Two leg drives meet at the right hip of a 16 kg humanoid, and this link carries the whole leg from one to the other. Three a year.

Datum is the roll axis, which runs fore and aft, in the plane of the pitch axis. The roll drive's output face is 64 mm behind and looks forward. The pitch drive's output face is 7 mm inboard and 21 mm down, and looks outward. Each output is 54 mm across, with six M4 threads on a 40 mm circle and a 20 mm centring bore.

Roll must end 3° beyond -20° and +35°, where plus swings the leg outward. The hip bracket has a post for this, 35 to 49 mm from the roll axis, reaching 10 mm ahead of the output face. With the leg upright it spans 17° to 38° below the outward horizontal.

Both drives give 34 N m, and the roll drive may run into its stops; pitch has none. A hanging arm passes close in front of the stop region.

The link turns a corner from one drive to the other and is held at one end only, so stiffness decides its shape. From the roll output a swelling of up to 32 mm radius tapers forward into a 12 mm thick disc on the pitch output. Sintered PA12 allows that solid form; it lies on its side so that the layers follow the load.

Three of the roll screws lie under the swelling. Deep wells reach them, open to the side at their mouths so that no thin lip remains. All twelve screws have sleeve seats, where 34 N m puts 9 MPa on the nylon.

Two lugs meet the post, with faces 6° above and 76° below the outward horizontal. At about 40 mm radius the drive presses with 850 N. The lugs are therefore 20 mm long at the root, with a 3 mm fillet, and slope off forward to clear the arm.

The model, in build123d:

```python
"""Right hip link."""

import math
from functools import cache
from build123d import *

YAW_TILT = 20
ROLL_Y = 64
PITCH_IN, PITCH_DROP = 7, 21  # output face of the hip pitch drive, from the roll axis
RANGE = {"hip yaw": (-35, 35), "hip roll": (-20, 35), "hip pitch": (-35, 100), "knee": (0, 125), "ankle": (-50, 50),
         "shoulder pitch": (-150, 150), "shoulder roll": (0, 120), "arm twist": (-90, 90), "elbow": (0, 120),
         "neck pitch": (-25, 25), "neck yaw": (-70, 70)}
OVERRUN = 3  # stops stand this far past the ranges of hip yaw, hip roll and neck pitch; the hips are homed against theirs
THREAD = {2.5: (2.9, 5.2, 4.5, 2), 3: (3.4, 6.4, 5.5, 2.5), 4: (4.5, 7.8, 7, 3), 5: (5.5, 9.5, 8.5, 4)}
LIMITER_D = 6
LIMITER_HEAD = 9.5
LIMITER_RIM = 0.8
PLAY = 0.3
LEAD_IN = 0.6
FLANGE_D, FLANGE_CIRCLE, PILOT_D, PILOT_L = 54, 40, 20, 2
LINK_GAP = 1  # between a link and the next one, along their drive
DISC_R = 47
ROLL_POST, ROLL_LUG, ROLL_STOP_R, NECK_R = (-58, -37), 24, 44, 32  # the post's angles in the hip bracket, which leans by YAW_TILT; the lugs' angle at the root and outer radius; radius of the hip link's neck
ROLL_LUG_TIP, ROLL_LUG_L, ROLL_LUG_ROOT = 20, 20, 3  # the roll lugs' angle at the tip, length along the axis and fillet under the stop face
HIP_SWELL = [(0, 10), (NECK_R, 10), (31.5, 26), (28, 46), (18, 68), (7, 82), (0, 82)]  # stiffens the hip link from the roll flange to its hub
LINK_PLATE = 12
ADD = Mode.ADD
CUT = Mode.SUBTRACT


def across(axis, at):
    """The sketch plane square to an axis: (y, z) for "x", (x, z) for "y", (x, y) for "z"; or a given plane, offset."""
    if isinstance(axis, Plane):
        return axis.offset(at)
    return {"x": Plane.YZ.offset(at), "y": Plane.XZ.offset(-at), "z": Plane.XY.offset(at)}[axis]


def pull(sketch, axis, length, mode):
    extrude(sketch, length, dir=(0, 1, 0) if axis == "y" else across(axis, 0).z_dir, mode=mode)


def prism(axis, points, start, end, mode=ADD, radius=0):
    """A polygon with rounded corners, extruded along an axis."""
    with BuildSketch(across(axis, start)) as outline:
        Polygon(*points)
        if radius:
            fillet(outline.vertices(), radius)
    pull(outline.sketch, axis, end - start, mode)


def discs(axis, centres, diameter, start, end, mode=ADD):
    with BuildSketch(across(axis, start)) as outline:
        with Locations(*centres):
            Circle(diameter / 2)
    pull(outline.sketch, axis, end - start, mode)


def turned(profile, places=(Plane.XY,), mode=ADD):
    """A profile of (radius, height), revolved about the normal of each place."""
    with BuildSketch(Plane.XZ) as outline:
        Polygon(*profile)
    solid = revolve(outline.sketch, Axis.Z, mode=Mode.PRIVATE)
    add([place.location * solid for place in places], mode=mode)


def screw_holes(seats, size, grip, sunk=0):
    """Clearance holes under screw heads, with a counterbore above them."""
    hole, bore = THREAD[size][0] / 2, THREAD[size][1] / 2
    head = [(hole, 0), (bore, 0), (bore, sunk), (0, sunk)] if sunk else [(hole, 0.1), (0, 0.1)]
    turned([(0, -grip - 0.1), (hole, -grip - 0.1), *head], seats, CUT)


def limiter_holes(seats, grip, sunk):
    """Seats of the sleeves that take the screws' preload off the nylon and pass the torque into it by their flanks."""
    hole, bore = LIMITER_D / 2, (LIMITER_HEAD + PLAY) / 2
    turned([(0, -grip - 0.1), (hole, -grip - 0.1), (hole, -LIMITER_RIM), (bore, -LIMITER_RIM), (bore, sunk), (0, sunk)], seats, CUT)


def open_well(place, outward, bore, low, high):
    """Opens the side of a screw's well where it runs out through a sloping skin, so that its lip is blunt."""
    with BuildSketch(seat(place.origin, place.z_dir, outward).offset(low)) as slot:
        SlotCenterPoint((bore, 0), (0, 0), bore)
    extrude(slot.sketch, high - low, mode=CUT)


def seat(at, out, along=None):
    return Plane(at, x_dir=along, z_dir=out)


def within(frame, seats):
    return [Plane(frame.location * s.location) for s in seats]


def ring_of(diameter, angles):
    return [(diameter / 2 * math.cos(math.radians(a)), diameter / 2 * math.sin(math.radians(a))) for a in angles]


SIX = range(0, 360, 60)


def flange_seats(drive, grip):
    return within(drive, [seat((x, y, grip), (0, 0, 1)) for x, y in ring_of(FLANGE_CIRCLE, SIX)])


def flange_boss(drive, grip, sunk):
    """Boss and pilot on a drive's output, with six screw holes."""
    pilot = (PILOT_D - PLAY) / 2
    turned([(0, -PILOT_L), (pilot - LEAD_IN, -PILOT_L), (pilot, LEAD_IN - PILOT_L), (pilot, 0), (FLANGE_D / 2, 0),
            (FLANGE_D / 2, LINK_GAP + 1), (0, LINK_GAP + 1)], [drive])
    limiter_holes(flange_seats(drive, grip), grip, sunk)


ROLL_FLANGE = seat((0, ROLL_Y, 0), (0, -1, 0), (1, 0, 0))
ROLL_WELLS, WELL_DEPTH = [s for s in flange_seats(ROLL_FLANGE, 6) if s.origin.X > 0], 74  # the screws under the swelling
WELL_LIP = 42  # from this height their wells are open to the side
HUB = seat((-PITCH_IN, 0, -PITCH_DROP), (1, 0, 0), (0, 0, 1))


@cache
def make_left_hip_link():
    outer, neck, toe = LINK_GAP + LINK_PLATE, ROLL_Y - 10, LINK_GAP + ROLL_LUG_L
    with BuildPart() as part:
        turned(HIP_SWELL, [ROLL_FLANGE])
        split(bisect_by=Plane.YZ)
        discs("y", [(0, 0)], 2 * NECK_R, neck, ROLL_Y - LINK_GAP)
        for way, post, end in zip((-1, 1), ROLL_POST, RANGE["hip roll"][::-1]):  # lugs that meet the bracket's post
            face = post + YAW_TILT - end + way * OVERRUN
            lug = [*ring_of(NECK_R, [face]), *ring_of(2 * ROLL_STOP_R, [face, face + way * ROLL_LUG_TIP]), *ring_of(2 * NECK_R - 1, [face + way * ROLL_LUG])]
            prism("y", lug[::way], ROLL_Y - toe, ROLL_Y - LINK_GAP)
            root = ring_of(2 * NECK_R, [face])[0]
            fillet([edge for edge in part.edges() if math.dist((edge.center().X, edge.center().Z), root) < 0.5], ROLL_LUG_ROOT)
        turned([(NECK_R, toe), (ROLL_STOP_R + 1, ROLL_Y - neck), (ROLL_STOP_R + 1, toe)], [ROLL_FLANGE], CUT)  # the lugs slope off to clear a hanging arm
        turned([(0, LINK_GAP), (DISC_R, LINK_GAP), (DISC_R, outer - 4), (DISC_R - 6, outer), (0, outer)], [HUB])
        prism("x", [(0, 20), (20, -52), (neck + 1, -30), (neck + 1, 30)], LINK_GAP - PITCH_IN, outer - PITCH_IN)
        flange_boss(HUB, 6, 40)
        flange_boss(ROLL_FLANGE, 6, 12)
        limiter_holes(ROLL_WELLS, 6, WELL_DEPTH)
        for place in ROLL_WELLS:
            open_well(place, (place.origin.X, 0, place.origin.Z), LIMITER_HEAD + PLAY, WELL_LIP, WELL_DEPTH)
        screw_holes(flange_seats(ROLL_FLANGE, 6), 4, 6, 110)
    return part.part


piece = make_left_hip_link()

with BuildPart() as part:
    add(mirror(piece, Plane.YZ, mode=Mode.PRIVATE))

result = part.part
```
